This is the visible rear top of a robotic mower's floating hood, 40,000 a year. Sizes are in mm from the ground under the drive axle: x rearward, y sideways, z up. It continues the front cover at x 36, with a 0.6 gap, at a roof height of 272 that falls to 238 at x 150. At the sides it meets the wheel arches, whose tops at y 176 fall from about 242 at x 36 to 174 at x 135; behind, it ends at about z 171, x 180. The hood frame's shell lies 3 under the intended outside, and offers two cups at x 94, y ±123, of 22 bore with floors at z 228.5, for 5.5 screws. A fixed control panel, 156 wide at x 20 and 124 at x 137, must stay in reach while the hood drifts 9 each way over it. The panel's top slopes from z 239 at x 23 to 204 at x 137, and its keys stand up to 5 higher. People lift the tail by this cover with 54 N, in sun, rain and frost.

The cover is seen and stands in the sun for years, so I choose ASA, which keeps its colour, injection moulded in a polished tool. The wall is 2.5 mm, which leaves 0.5 mm over the frame's shell.

Two wells drop from the roof to the frame's cups. Each is 21 mm across outside at its foot, so it enters the 22 mm bore with 0.5 mm all round and guides the cover on. Its floor lands on the cup, and a 6 mm hole passes the 5.5 mm screw, which places the cover within 0.25 mm. Lifted at its tail edge, 86 mm behind the screws, the cover tips about the front of the wells' feet, 10.5 mm ahead of them. At worst this puts 54 × 96.5 / 10.5 / 2 = 248 N on each screw head. It bends the 2.5 mm floor round the head with some 10 MPa, or 20 if one side takes most of it; ASA yields at about 40, so the floor holds.

Round the control panel the roof sinks in a funnel that opens by 0.8 mm to each side for every millimetre of height. Fingers reach the keys over a slope and not a steep edge, and the same slope frees the part from its tool. The walls of the wells have 1° of draft.

The model, in FreeCAD:

```python
"""Rear cover."""

import math
import FreeCAD as App
import Part
from FreeCAD import Vector

COVER_WALL = 2.5
SEAM, SEAM_X = 0.6, 36  # gap between covers; where top cover and rear cover meet
ROOF = [(-430, 199), (-372, 218), (-305, 235), (-238, 248), (-170, 259), (-100, 268), (-35, 273), (30, 272), (94, 259), (150, 238), (210, 210)]  # x and height on the centre line
ROOF_CROWN = 1300  # radius across
FOOT_Z = 88
RIBS = [
    ((-403, 0), (-400, 0, 186), (-366, 0, 0), (-340, 0)),
    ((-402, 45), (-399, 45, 186), (-365, 44, 0), (-339, 42)),
    ((-396, 96), (-393, 94, 185), (-362, 88, 0), (-337, 82)),
    ((-392, 118), (-389, 116, 182), (-360, 111, 0), (-334, 102)),
    ((-384, 133), (-381, 131, 172), (-356, 129, 2), (-332, 118)),
    ((-364, 154), (-361, 152, 146), (-339, 151, 9), (-325, 133)),
    ((-341, 174), (-339, 172, 122), (-321, 167, 18), (-313, 143)),
    ((-326, 183), (-324, 181, 118), (-309, 175, 21), (-303, 148)),
    ((-300, 188), (-299, 186, 118), (-290, 179, 19), (-287, 152)),
    ((-240, 195), (-240, 192, 130), (-238, 186, 13), (-238, 160)),
    ((-150, 202), (-150, 198, 145), (-150, 191, 10), (-150, 167)),
    ((-40, 201), (-40, 196, 155), (-40, 187, 8), (-40, 167)),
    ((60, 196), (60, 190, 160), (60, 181, 10), (60, 163)),
    ((125, 188), (124, 183, 162), (118, 176, 14), (116, 157)),
    ((150, 183), (147, 178, 163), (140, 172, 14), (133, 154)),
    ((166, 175), (162, 169, 164), (155, 164, 11), (141, 148)),
    ((173, 158), (169, 153, 165), (161, 149, 4), (144, 137)),
    ((179, 125), (174, 122, 166), (165, 118, 0), (146, 110)),
    ((183, 65), (179, 64, 167), (170, 62, 0), (149, 58)),
    ((185, 0), (181, 0, 167), (172, 0, 0), (150, 0))]
BLENDS = (9, 6, 6)  # how far the rounding reaches to each side of knee, eaves and shoulder
ARCH = [(-158, 30), (-156, 80), (-152, 135), (-132, 187), (-91, 224), (-40, 243), (10, 246), (60, 239), (106, 213), (137, 174), (153, 138), (168, 113), (190, 95), (215, 84)]  # top of arch and rear bumper
ARCH_AT_Y, ARCH_FALL = 176, 0.22  # where that line lies; the top falls so much for each mm outward
TAIL_EDGE = [(140, 145), (172, 166), (200, 182)]  # lower edge of the rear cover
WINDOW = [(-78, 0), (-77, 45), (27, 84), (129, 65), (134, 0)]  # round knob and keypad
BEVEL = [(-78, 0), (-77, 45), (27, 84), (157, 88), (163, 0)]  # the bevel round it, at the height BEVEL_Z
BEVEL_Z, BEVEL_LEAN = 250, 0.8
REAR_SCREW = (94, 123, 17, 22)


def unit(v):
    return v / v.Length


def inset(points, by, closed=True):
    """The outline whose sides lie `by` to the right of these."""
    out, n = [], len(points)
    for k, p in enumerate(points):
        ends = [(points[k - 1], p)] * (closed or k > 0) + [(p, points[(k + 1) % n])] * (closed or k < n - 1)
        normals = [Vector(w.y, -w.x, 0) for w in (unit(Vector(*b) - Vector(*a)) for a, b in ends)]
        q = Vector(*p) + (normals[0] + normals[-1]) * (by / (1 + normals[0].dot(normals[-1])))
        out.append((q.x, q.y))
    return out


def both_sides(half):
    """A closed, clockwise outline from its right half."""
    return half + [(x, -y, *z) for x, y, *z in half[::-1] if y]


def pairs(*spots):
    return [(x, side * y) for x, y, *_ in spots for side in (-1, 1)]


def slope(degrees):
    return math.tan(math.radians(degrees))


def eased(points, closed=True):
    """The points that a smooth curve passes when it follows a chain of corners."""
    p, n = [Vector(*q) for q in points], len(points)
    return [(p[k - 1] + p[k] * 4 + p[(k + 1) % n]) / 6 if closed or 0 < k < n - 1 else p[k] for k in range(n)]


def rounded(points, radius, z):
    """A clockwise outline with round corners, at the height z."""
    corners = [Vector(x, y, z) for x, y in points[::-1]]
    n, arcs, edges = len(corners), [], []
    for k, p in enumerate(corners):
        a, b = unit(corners[k - 1] - p), unit(corners[(k + 1) % n] - p)
        sine = (a - b).Length / 2  # of half the angle at the corner
        reach = radius * (a + b).Length / 2 / sine
        arcs.append((p + a * reach, p + unit(a + b) * (radius / sine - radius), p + b * reach))
    for k, arc in enumerate(arcs):
        edges.append(Part.Arc(*arc).toShape())
        edges.append(Part.LineSegment(arc[2], arcs[(k + 1) % n][0]).toShape())
    return Part.Wire(edges)


def peg(d, root, tip, draft=1.0):
    """A round boss or hole, d across at its tip and wider by the draft toward its root."""
    height = root - tip
    return Part.makeCone(d / 2, d / 2 + height * slope(draft), height, Vector(0, 0, tip))


def under(line):
    """All that lies under a line of the side view, right across the mower."""
    outline = [(line[0][0], 0), *line, (line[-1][0], 0), (line[0][0], 0)]
    side = Part.Face(Part.makePolygon([Vector(x, -260, z) for x, z in outline]))
    return side.extrude(Vector(0, 520, 0))


def enclosed(faces):
    """The solid that lies within these faces."""
    skin_faces = Part.Compound(faces)
    skin_faces.sewShape()
    solid = Part.Solid(skin_faces.Shells[0])
    if not solid.isValid():
        solid.fix(1e-7, 1e-7, 1e-7)
    return solid


def hollowed(outer, inner):
    """The shell between two bodies that stand on the same plane, open below."""
    (floor, *outside), (mouth, *inside) = (sorted(body.Faces, key=lambda f: f.BoundBox.ZMax) for body in (outer, inner))
    return enclosed([*outside, *inside, *floor.cut(mouth).Faces])


roof_curve = Part.BSplineCurve()
roof_curve.interpolate([Vector(x, z, 0) for x, z in ROOF])
roof_line = roof_curve.toShape().discretize(601)


def roof_z(x, y):
    """Height of the roof between the shoulders."""
    a, b = next((a, b) for a, b in zip(roof_line, roof_line[1:]) if b.x > x)
    return a.y + (b.y - a.y) * (x - a.x) / (b.x - a.x) - y * y / (2 * ROOF_CROWN)


def half_ring(p):
    """A cubic spline through these points, one unit of parameter apart, that crosses the centre line squarely at both ends."""
    n = len(p)
    first = p[0] + Vector(0, p[1].y / 3, 0)
    last = p[-1] + Vector(0, p[-2].y / 3, 0)
    # the poles between come from a tridiagonal set of equations
    diagonal = [7.0] + [8.0] * (n - 4) + [7.0]
    poles = [q * 12 for q in p[1:-1]]
    poles[0] = poles[0] - first * 3
    poles[-1] = poles[-1] - last * 3
    for k in range(1, n - 2):
        f = 2 / diagonal[k - 1]
        diagonal[k] -= 2 * f
        poles[k] = poles[k] - poles[k - 1] * f
    poles[-1] = poles[-1] / diagonal[-1]
    for k in range(n - 4, -1, -1):
        poles[k] = (poles[k] - poles[k + 1] * 2) / diagonal[k]
    curve = Part.BSplineCurve()
    curve.buildFromPolesMultsKnots([p[0], first, *poles, last, p[-1]], [4] + [1] * (n - 2) + [4], [float(k) for k in range(n)], False, 3)
    return curve.toShape()


def skin(depth=0.0):
    """The body that the covers follow, `depth` under its outside: strips lofted between rings that run all round it."""
    foot, knee, eaves, shoulder = (eased(both_sides([rib[k] for rib in RIBS])) for k in range(4))
    net = [[Vector(p.x, p.y, FOOT_Z) for p in foot], knee, [Vector(p.x, p.y, roof_z(p.x, p.y) - p.z) for p in eaves]]
    net += [[Vector(p.x * f, p.y * f, roof_z(p.x * f, p.y * f)) for p in shoulder] for f in (1, 0.85, 0.68, 0.5, 0.32, 0.16, 0.05)]
    count, rings = len(foot), []
    for j, ring in enumerate(net):
        rings.append([])
        near = net[max(j - 1, 0):j + 2]
        for k, p in enumerate(ring):
            along = unit(ring[(k + 1) % count] - p) + unit(p - ring[k - 1])
            inward = [unit(along.cross(b[k] - a[k])) for a, b in zip(near, near[1:])]
            q = p + (inward[0] + inward[-1]) * (depth / (1 + inward[0].dot(inward[-1])))
            rings[-1].append(Vector(q.x, q.y, {0: FOOT_Z, len(net) - 1: roof_z(0, 0) - depth}.get(j, q.z)))

    def wire(points):
        sides = points[:count // 2 + 1], points[count // 2:] + points[:1]
        return Part.Wire([half_ring(p) for p in sides])

    last = wire(rings[0])
    faces = [Part.Face(last)]
    for j, reach in enumerate(BLENDS, 1):
        before, after = ([p + unit(q - p) * reach for p, q in zip(rings[j], rings[j + way])] for way in (-1, 1))
        blend = [wire(before), wire([(a + p * 2 + b) / 4 for a, p, b in zip(before, rings[j], after)]), wire(after)]
        faces += Part.makeLoft([last, blend[0]], False, True).Faces
        faces += Part.makeLoft(blend, False, False, False, 8).Faces
        last = blend[-1]
    roof = [last, *map(wire, rings[4:])]
    return enclosed(faces + Part.makeLoft(roof, False, False, False, 8).Faces + [Part.Face(roof[-1])])


def arches(depth, stations):
    """All that lies under the top of the wheel arches and the rear bumper."""
    sections = []
    for y in stations:
        line = eased([(x, y, z) for x, z in inset(ARCH, depth + (abs(y) - ARCH_AT_Y) * ARCH_FALL, closed=False)], closed=False)
        top = Part.BSplineCurve()
        top.interpolate(Points=line, Parameters=[float(k) for k in range(len(line))])
        rest = Part.makePolygon([line[-1], Vector(line[-1].x, y, 0), Vector(line[0].x, y, 0), line[0]])
        sections.append(Part.Wire([top.toShape(), *rest.Edges]))
    return Part.makeLoft(sections, True, True)


def bevel(depth=0.0):
    """The funnel that sinks the window into the roof."""
    grow = depth * math.hypot(1, BEVEL_LEAN)
    return Part.makeLoft([rounded(inset(both_sides(BEVEL), -grow - (z - BEVEL_Z) * BEVEL_LEAN), r + grow, z) for z, r in ((212.5, 3), (285, 20))], True, True)


def window():
    return Part.makeLoft([rounded(inset(both_sides(WINDOW), by), 9 - by, z) for z, by in ((290, -0.5), (200, -0.5 + 90 * slope(0.6)))], True, True)


def arch_seats():
    return [arches(-SEAM / 2, (side * 160, side * 250)) for side in (-1, 1)]


def rear_cover_waste():
    return [under([(-460, 300), (SEAM_X + SEAM - 0.4, 300), (SEAM_X + SEAM + 1.2, TAIL_EDGE[0][1]), *TAIL_EDGE, (260, TAIL_EDGE[-1][1])]), *arch_seats()]


def well_floor(screw):
    return round(roof_z(*screw[:2]) - screw[3])


def at_both(spot, shape):
    return [shape.translated(Vector(x, y, 0)) for x, y in pairs(spot)]


def cover_bodies(screw):
    """A cover's outside with its wells, and the room inside it."""
    wells = [bevel()] + at_both(screw, peg(screw[2] - 0.8, 290, well_floor(screw)))
    posts = [bevel(COVER_WALL)] + at_both(screw, peg(screw[2] + 4, 290, well_floor(screw) - COVER_WALL))
    return skin().cut(wells), skin(COVER_WALL).cut(posts)


def screw_holes(screw):
    return at_both(screw, Part.makeCylinder(3, 4.2, Vector(0, 0, well_floor(screw) - 4)))


cover = hollowed(*cover_bodies(REAR_SCREW))
cover = cover.cut([*rear_cover_waste(), window(), *screw_holes(REAR_SCREW)])

result = cover
Part.show(result)
```
